This front part of a small actuator's case holds the gearmotor and passes its reaction to the machine. Measured from the gearmotor's front face, on its axis: the gear case is 37.5 mm across, with four M3 threads at 45 degrees and two level 3 mm dowels, 3 mm proud, all on a 16 mm radius. A 17 mm shaft leaves forward, with a snap ring 19.9 mm across that stands 1.2 mm ahead, and its face seal, 28 mm across, runs on a track 5.25 mm ahead, where its lip touches between 23 and 24.8 mm across. Level with that track starts a steel bush 30 mm above the axis, 8.2 mm wide, 9.2 high and 8 long, with a 2.5 mm tongue toward the axis. Its pin takes 200 N sideways, 16 mm further forward. At 52.25 mm behind, the next case part is 47.3 mm wide, 24 up and 25.3 down, with four 2.5 mm screws at ±17.5 mm and a 1.2 mm cord in a rebate 2.1 mm deep. Splashes occur; 4,000 a year.

The part has to join a round gearmotor to a squarish case and carry a side load on a lug, in one sealed piece. PA6-GF30, injection moulded over the steel bush, does that at 4,000 a year.

- The body's walls are 2 mm, with 0.6 degrees of draft outside. The nose's are about 2.3 mm, and it widens from 42.1 to 43 mm so that it leaves the mould.
- The lug is 8 mm thick, as long as the bush, with 1.9 mm of plastic at the bush's sides. Its flanks spread down into the nose. Its back is drafted upward, because a slide has to form that undercut.
- The four bosses have 4.4 mm holes for brass bushes, so the M3 preload stays off the plastic. Each screw sits in a recess with a 6.1 mm mouth for a sealing plug.
- The shaft hole is 18 mm, clear of the shaft.
- At the rear a lip 1.2 mm high enters the rebate and leaves 0.9 mm for the cord, a squeeze of a quarter.

The model, in build123d:

```python
"""Gear housing.

z runs back along the axis and y up; the gearmotor's front face, from which the brief measures, lies at z = 17.75 (CASE_Z).
"""

import math
from functools import cache
from build123d import *

ADD, CUT, KEEP = Mode.ADD, Mode.SUBTRACT, Mode.INTERSECT
CENTRE = [(0, 0)]


def polar(r, *angles):
    return [(r * math.cos(math.radians(a)), r * math.sin(math.radians(a))) for a in angles]


def both(x, *heights):
    return [(side * x, y) for y in heights for side in (1, -1)]


MOULD_PLAY = 0.2
CLEARANCE = {2: 2.2, 2.5: 2.8, 3: 3.4, 4: 4.5, 5: 5.3}
WIDTH = 48
AXIS_HEIGHT = 25.7
BODY_TOP = (24.4, 110)
UNDERSIDE = (-AXIS_HEIGHT, 75)
CORNER_R, EDGE_R, DRAFT = 4, 0.5, 0.6
CORE_DRAFT = 1
WALL = 2
NOSE_Z = 12.5
BODY_Z = 36
FRONT_SEAM = 70
REAR_SEAM = 105.2
NOSE_D, NOSE_ROOT_D = 42.1, 43
STRIP_D, STRIP_ROOT_D = 42.9, 44.2  # raised strip behind the lug
NOSE_BORE, NOSE_HOLE = 37.5, 18
LUG_R, LUG_T, LUG_FOOT = 6, 8, (9.1, 18.9)
LUG_BUSH_D = 8.2
TONGUE_L, TONGUE_T = 8, 2.5  # anchors the bush in the lug's foot, and keeps the walls there thin
PIN_OFFSET, PIN_ADJUST = 30, 0.5
NOSE_SCREW_R, NOSE_SCREW_ANGLES = 16, (45, 135, 225, 315)
NOSE_SCREWS = polar(NOSE_SCREW_R, *NOSE_SCREW_ANGLES)
DOWELS = polar(NOSE_SCREW_R, 0, 180)  # clock the gear case until the nose screws are tight
DOWEL_D = 3
DOWEL_OUT = 3
NOSE_SEAT_Z, NOSE_BOSS_D, DOWEL_BOSS_D = 15.75, 8, 6.5
NOSE_BUSH_HOLE = 4.4
NOSE_BUSH_L = 2
CORNER = 17.5
CORNER_SCREWS = both(CORNER, CORNER, -CORNER)
CORNER_SEAT_Z, CORNER_TUBE_D = 66, 9.3
PLUG_SEAT = 1.2
PLUG_BORE = 6.1
RECESS_D = 5.7  # screw recess under a plug
LAND = 0.9
LIP_PLAY = 0.1
LIP_H = 1.2
PLASTIC_SCREW = 2.5
CASE_Z = NOSE_SEAT_Z + NOSE_BUSH_L


def barrel(d, z0, z1, at=CENTRE, mode=ADD, draft=0):
    """A round feature, d across at z0, that narrows by its draft toward z1."""
    far = d - 2 * abs(z1 - z0) * math.tan(math.radians(draft))
    low, high = (d, far) if z1 > z0 else (far, d)
    with Locations(*[(x, y, (z0 + z1) / 2) for x, y in at]):
        if draft:
            Cone(low / 2, high / 2, abs(z1 - z0), mode=mode)
        else:
            Cylinder(d / 2, abs(z1 - z0), mode=mode)


def slab(size, z0, z1, at=CENTRE, r=0, mode=ADD, draft=0):
    """A rectangular feature with corners of radius r, from z0 to z1."""
    with BuildSketch(Plane.XY.offset(z0)) as plan:
        with Locations(*at):
            RectangleRounded(*size, r) if r else Rectangle(*size)
    extrude(plan.sketch, z1 - z0, taper=draft, mode=mode)


def chamfered(corners):
    """A lathe profile of (diameter, z); a third number chamfers that corner."""
    points = []
    for k, (d, z, *size) in enumerate(corners):
        for near in (corners[k - 1], corners[(k + 1) % len(corners)]) if size else ():
            share = size[0] / math.hypot((near[0] - d) / 2, near[1] - z)
            points.append((d + (near[0] - d) * share, z + (near[1] - z) * share))
        points += [] if size else [(d, z)]
    return points


def half_section(corners):
    """The sketch that a round piece is revolved from."""
    with BuildSketch(Plane.XZ) as section:
        with BuildLine():
            Polyline(*[(d / 2, z) for d, z in chamfered(corners)], close=True)
        make_face()
    return section.sketch


BODY = (BODY_TOP, UNDERSIDE)


def skin(z):
    """How far the drafted outside lies within the case's largest section, at the far end of the next case part."""
    return abs(z - REAR_SEAM) * math.tan(math.radians(DRAFT))


def outline(shape, z, inset, corner=None):
    """A section of the case: straight sides, crowned or flat top and bottom, round corners."""
    half, ((top, top_r), (bottom, bottom_r)) = WIDTH / 2 - inset, shape
    top, bottom = top - inset, bottom + inset
    with BuildSketch(Plane.XY.offset(z)) as section:
        with BuildLine():
            sides = []
            for y, r, way in ((top, top_r, 1), (bottom, bottom_r, -1)):
                edge = y - way * (r - inset - math.sqrt((r - inset) ** 2 - half**2)) if r else y
                ThreePointArc((way * half, edge), (0, y), (-way * half, edge)) if r else Line((way * half, y), (-way * half, y))
                sides.append(edge)
            Line((-half, sides[0]), (-half, sides[1]))
            Line((half, sides[1]), (half, sides[0]))
        make_face()
        for y, r in zip(sides, (top_r, bottom_r)):
            ends = [v for v in section.vertices() if abs(v.Y - y) < 1e-6 and abs(abs(v.X) - half) < 1e-6]
            fillet(ends, (corner or max(CORNER_R - inset, EDGE_R)) if r else EDGE_R)
    return section.sketch


def shell_body(shape, z0, z1, inset=0.0, mode=ADD):
    """A length of the case, drafted like its outside."""
    loft([outline(shape, z, skin(z) + inset) for z in (z0, z1)], ruled=True, mode=mode)


def room(shape, mouth, floor, mode=ADD):
    """The inside of a length of the case, which narrows from its mouth."""
    inset = skin(mouth) + WALL
    loft([outline(shape, mouth, inset), outline(shape, floor, inset + abs(floor - mouth) * math.tan(math.radians(DRAFT)))], ruled=True, mode=mode)


def step(shape, seam, inset, height, mode=ADD):
    """A seam's lip or rebate."""
    extrude(outline(shape, seam, skin(seam) + inset), height, dir=(0, 0, 1), mode=mode)


def lug_outline(z, grow):
    """The torque lug: a round top with flanks that run down into the nose."""
    (x, y), r = LUG_FOOT, LUG_R + grow
    lean = math.atan2(x, PIN_OFFSET - y) - math.asin(LUG_R / math.hypot(x, PIN_OFFSET - y))
    top = (r * math.cos(lean), PIN_OFFSET + r * math.sin(lean))
    foot = (top[0] + (top[1] - NOSE_SCREW_R) * math.tan(lean), NOSE_SCREW_R)
    with BuildSketch(Plane.XY.offset(z)) as section:
        with BuildLine():
            ThreePointArc(top, (0, PIN_OFFSET + r), (-top[0], top[1]))
            Polyline((-top[0], top[1]), (-foot[0], foot[1]), foot, top)
        make_face()
    return section.sketch


def oval(width):
    """The outline of the torque pin's bush, lengthened by the pin's adjustment both toward the axis and away from it."""
    with BuildSketch(Plane((0, PIN_OFFSET, NOSE_Z))) as plan:
        SlotCenterToCenter(2 * PIN_ADJUST, width, rotation=90)
    return plan.sketch


LUG_BACK = Plane((0, PIN_OFFSET - PIN_ADJUST - LUG_BUSH_D / 2, NOSE_Z + LUG_T), x_dir=(1, 0, 0), z_dir=(0, math.tan(math.radians(DRAFT)), 1))  # drafted for the mould's slide


def tongue_outline():
    with BuildSketch(Plane.XY.offset(NOSE_Z + (LUG_T - TONGUE_T) / 2)) as plan:
        with Locations((0, PIN_OFFSET)):
            Rectangle(LUG_BUSH_D, TONGUE_L, align=(Align.CENTER, Align.MAX))
        fillet(plan.vertices().group_by(Axis.Y)[0], 1.5)
    return plan.sketch


@cache
def make_gear_housing():
    with BuildPart() as housing:
        shell_body(BODY, BODY_Z, FRONT_SEAM)
        fillet(housing.faces().sort_by(Axis.Z)[0].edges(), EDGE_R)
        with BuildSketch(Plane.XZ) as nose:
            Polygon((0, NOSE_Z), (NOSE_D / 2, NOSE_Z), (NOSE_ROOT_D / 2, BODY_Z), (NOSE_ROOT_D / 2 + 1, BODY_Z), (NOSE_ROOT_D / 2 + 1, BODY_Z + 1), (0, BODY_Z + 1), align=None)
            fillet([v for v in nose.vertices() if NOSE_D / 2 - 0.1 < v.X < NOSE_ROOT_D / 2 + 0.1], EDGE_R)
        revolve(axis=Axis.Z)
        with BuildPart():  # raised strip
            revolve(half_section([(0, NOSE_Z + LUG_T - 1), (STRIP_D, NOSE_Z + LUG_T - 1), (STRIP_ROOT_D, BODY_Z + 1), (0, BODY_Z + 1)]), Axis.Z)
            slab((2 * LUG_FOOT[0], PIN_OFFSET), NOSE_Z, FRONT_SEAM, [(0, PIN_OFFSET)], mode=KEEP)
        with BuildPart():  # lug
            loft([lug_outline(NOSE_Z, 0), lug_outline(NOSE_Z + LUG_T + 1, (LUG_T + 1) * math.tan(math.radians(DRAFT)))], ruled=True)
            split(bisect_by=LUG_BACK, keep=Keep.BOTTOM)
        extrude(oval(LUG_BUSH_D), LUG_T + 1, mode=CUT)  # the room of the torque pin's bush
        extrude(tongue_outline(), TONGUE_T, mode=CUT)
        step(BODY, FRONT_SEAM, LAND + LIP_PLAY, LIP_H)
        step(BODY, FRONT_SEAM, WALL, LIP_H, CUT)
        with BuildPart(mode=CUT):  # the room inside, round its bosses and screw tubes
            room(BODY, FRONT_SEAM, BODY_Z + WALL)
            barrel(NOSE_BORE, NOSE_Z + WALL, BODY_Z + WALL, draft=-CORE_DRAFT)
            barrel(CORNER_TUBE_D, BODY_Z + WALL, FRONT_SEAM, CORNER_SCREWS, CUT, DRAFT)
            barrel(NOSE_BOSS_D, CASE_Z, NOSE_Z, NOSE_SCREWS, CUT, -CORE_DRAFT)
            barrel(DOWEL_BOSS_D, CASE_Z, NOSE_Z, DOWELS, CUT, -CORE_DRAFT)
        barrel(NOSE_HOLE, NOSE_Z, CASE_Z, mode=CUT, draft=-DRAFT)
        barrel(DOWEL_D + MOULD_PLAY, CASE_Z, CASE_Z - DOWEL_OUT - 0.5, DOWELS, CUT)
        for face, seat, end, hole, places in ((NOSE_Z, NOSE_SEAT_Z, CASE_Z, NOSE_BUSH_HOLE, NOSE_SCREWS), (BODY_Z, CORNER_SEAT_Z, FRONT_SEAM, CLEARANCE[PLASTIC_SCREW], CORNER_SCREWS)):
            barrel(PLUG_BORE, face + PLUG_SEAT, face - EDGE_R, places, CUT, -CORE_DRAFT)
            barrel(RECESS_D, face + PLUG_SEAT, seat, places, CUT, DRAFT)
            barrel(hole, seat, end, places, CUT)
    return housing.part


result = make_gear_housing()
```
